Electricians open this cover by hand to reach the terminals of a pipe-mounted instrument, then close it against dust and water jets. Sizes are from the shoulder on the housing where it stops.

- Housing: aluminium, 101 mm across at the shoulder. Its spigot is threaded M95 x 1.5 from 4.65 to 16 mm.
- An O-ring, 2.5 mm thick, sits in a groove 91.4 mm across, from 1.5 to 4.65 mm. It wants 15 to 28% squeeze.
- At least five threads must engage.
- The terminal board is 80 mm across, with its face at 3.6 mm. Cable and terminals need 24 mm of free depth over it.
- At most 40 mm long.
- IP65, -20 to 45 °C. 2,000 a year.

A deep round cap at 2,000 a year suits die casting in A380. The mouth is then turned and threaded in one chucking, so that thread and sealing bore run true, and the outside is powder coated.

It is 34 mm long with a 4 mm end wall, which gives 26.4 mm over the terminals. The sealing bore is 95.5 mm, leaving 2.05 mm for the 2.5 mm ring, an 18% squeeze. The fitted ring measures 96.4 mm, so the mouth opens to 97 to lead it in without cutting it. About 9 mm of thread engages, more than five turns, and ends in a turned relief.

Twelve flutes, 13 mm wide, give a wet hand its grip. They follow the die's pull and start 23 mm up, beyond the relief. Over the relief they would leave only about 1 mm of wall; here it is 3.6 mm or so. Outer and inner walls taper 1° and 2° to leave the die.

CAD program (build123d, mm):

```python
"""Rear cover."""

from math import radians, tan
from build123d import *

HEAD_D = 101
STOCK = 0.5
COVER_THREAD = 95
COVER_DRAFT = 1
SEAL_BORE, SEAL_BORE_L, RELIEF_FROM, RELIEF_W = 95.5, 5, 16.5, 4
LEAD_IN_D, LEAD_IN_L = 97, 1.5  # opens wider than the fitted O-ring, whose groove lies beyond it
COVER_ROOM_D = 92
GRIPS, GRIP_W = 12, 13
REAR_L, REAR_WALL, REAR_EDGE, REAR_GRIP_L, REAR_GRIP_R = 34, 4, 2, 11, 48.8


def lean(length, angle):
    return length * tan(radians(angle))


def section(*corners):
    """Half section of a round piece from corners (diameter, z), or (diameter, z, radius) where rounded."""
    with BuildSketch(Plane.XZ, mode=Mode.PRIVATE) as half:
        with BuildLine():
            Polyline([(c[0] / 2, c[1]) for c in corners], close=True)
        make_face()
        for d, z, radius in (c for c in corners if len(c) == 3):
            fillet(half.vertices().sort_by_distance((d / 2, z, 0))[0], radius)
    return half.sketch


def flutes(count, start, floor):
    """Grip flutes round a cover, over a floor of corners (diameter, z)."""
    with BuildPart(mode=Mode.PRIVATE) as flute:
        revolve(section(*floor, (HEAD_D + 4, floor[-1][1]), (HEAD_D + 4, floor[0][1])))
        with BuildSketch(Plane.XY.offset(floor[0][1] - 1)):
            with Locations((-HEAD_D / 2, 0)):
                Rectangle(16, GRIP_W)
        extrude(amount=floor[-1][1] - floor[0][1] + 2, taper=-COVER_DRAFT, mode=Mode.INTERSECT)
    return [Rot(0, 0, start + i * 360 / count) * flute.part for i in range(count)]


def cover_mouth():
    """What is turned out of the casting: face, O-ring bore, thread and its relief."""
    relief = RELIEF_FROM + RELIEF_W
    return section((0, -1), (HEAD_D + 1, -1), (HEAD_D + 1, 1), (HEAD_D - 1, 0), (LEAD_IN_D, 0), (SEAL_BORE, LEAD_IN_L), (SEAL_BORE, SEAL_BORE_L),
                   (COVER_THREAD, SEAL_BORE_L + 0.25), (COVER_THREAD, RELIEF_FROM), (SEAL_BORE, RELIEF_FROM), (SEAL_BORE, relief), (0, relief))


def rear_cover_casting():
    depth = REAR_L - REAR_WALL
    with BuildPart() as casting:
        revolve(section((COVER_ROOM_D, -STOCK), (HEAD_D, -STOCK), (HEAD_D - 2 * lean(REAR_L, COVER_DRAFT), REAR_L, REAR_EDGE), (0, REAR_L),
                        (0, depth), (COVER_ROOM_D - 2 * lean(depth, 2), depth, 3)))
        add(flutes(GRIPS, 0, [(2 * REAR_GRIP_R, REAR_L - REAR_GRIP_L), (2 * REAR_GRIP_R - 1.5, REAR_L + 1)]), mode=Mode.SUBTRACT)
    return casting.part


with BuildPart() as cover:
    add(rear_cover_casting())
    revolve(cover_mouth(), mode=Mode.SUBTRACT)

result = cover.part
```
